- Ties the foot of a robot's thin front visor to the deck, so that a shoe's knock goes into the frame.
- Datum: the deck's top, z = 0; x runs rearward from the visor's foremost outer point at deck level.
- The visor is polycarbonate, 3 mm thick and nearly upright up to z 40. In plan it curves with a radius of 380 mm.
- The deck is 4 mm thick, with clearance holes for M4 screws from below at x 14, 24 mm either side of the middle.
- Another unit's M4 screw ends at the deck's top at x 15, in the middle.
- The visor is removed together with this part now and then, which opens those two screws.
- Load: 100 N, level and rearward, up to z 30.
- Dry side of the skin. One per robot, 40 a year.

A knock of 100 N at 30 mm height tips the block about its rear edge with 3 N m. That edge lies 8 mm behind the screws, so each of the two pulls with 3,000/8/2 = 188 N. Bare plastic threads would wear with repeated removal, so each hole, 10 mm deep, takes a heat-set M4 insert. The holes are 5.6 mm wide, to suit the usual insert. In a 5 mm hole, 0.6 mm too narrow, it would push up plastic and sit askew.

The front follows the visor's inner face, curve included, over a width of 72 mm and about 25 mm of height. This gives the adhesive a broad, even joint, and no screw shows outside. Its lower front edge is bevelled.

A curved face on a small block, forty times a year, is quickest printed. ABS bonds well and takes the inserts. It stands on its flat foot, half filled, since the load is small. A shallow 6 mm recess clears the other unit's screw, so the foot sits flat on the deck.

CAD program (CadQuery, mm):

```python
"""Chin block. Bonded into the visor's foot; takes a knock there to the deck.

Drawn in its place on the robot: the brief's datum lies at x = -347, z = 218."""

from math import hypot, sqrt
import cadquery as cq

WALL = 3
DECK_Z = 218
NOSE_CROWN = 380
VISOR = [(DECK_Z + 0.5, -347), (258, -346)]  # (z, tip) of the visor's foot
SIREN_X = -296
CHIN_SCREWS = [(-333, -24), (-333, 24)]
INSERT_HOLE = 5.6  # for a heat-set M4 insert

SIREN_SCREWS = [(SIREN_X - 36, 0), (SIREN_X + 36, 0)]

(x, y), top = CHIN_SCREWS[1], DECK_Z + 30
half = y + 12


def visor_tip(z):
    """Foremost x of the room a wall inside the visor's foot, at height z."""
    (z0, tip0), (z1, tip1) = VISOR
    slope = (tip1 - tip0) / (z1 - z0)
    return tip0 + (z - z0) * slope + WALL * hypot(1, slope)


def crown_plan(plane, tip):
    """Level outline of the room behind the visor's crown, wider and deeper than the block."""
    side = half + 4
    sag = NOSE_CROWN - sqrt(NOSE_CROWN**2 - side**2)
    return (
        plane.moveTo(tip + sag, -side)
        .threePointArc((tip, 0), (tip + sag, side))
        .lineTo(x + 13, side)
        .lineTo(x + 13, -side)
        .close()
    )


low, high = DECK_Z - 1, top + 1
room = crown_plan(cq.Workplane("XY", origin=(0, 0, low)), visor_tip(low))
room = crown_plan(room.workplane(offset=high - low), visor_tip(high)).loft(ruled=True)

side_view = [(x - 7, DECK_Z), (x + 8, DECK_Z), (x + 8, top), (x - 20, top), (x - 20, DECK_Z + 16)]
chin = cq.Workplane("XZ").polyline(side_view).close().extrude(half, both=True).intersect(room)

deck = cq.Workplane("XY", origin=(0, 0, DECK_Z))
chin = chin.cut(deck.pushPoints(CHIN_SCREWS).circle(INSERT_HOLE / 2).extrude(10))
chin = chin.cut(deck.pushPoints(SIREN_SCREWS[:1]).circle(6 / 2).extrude(2))

result = chin
```
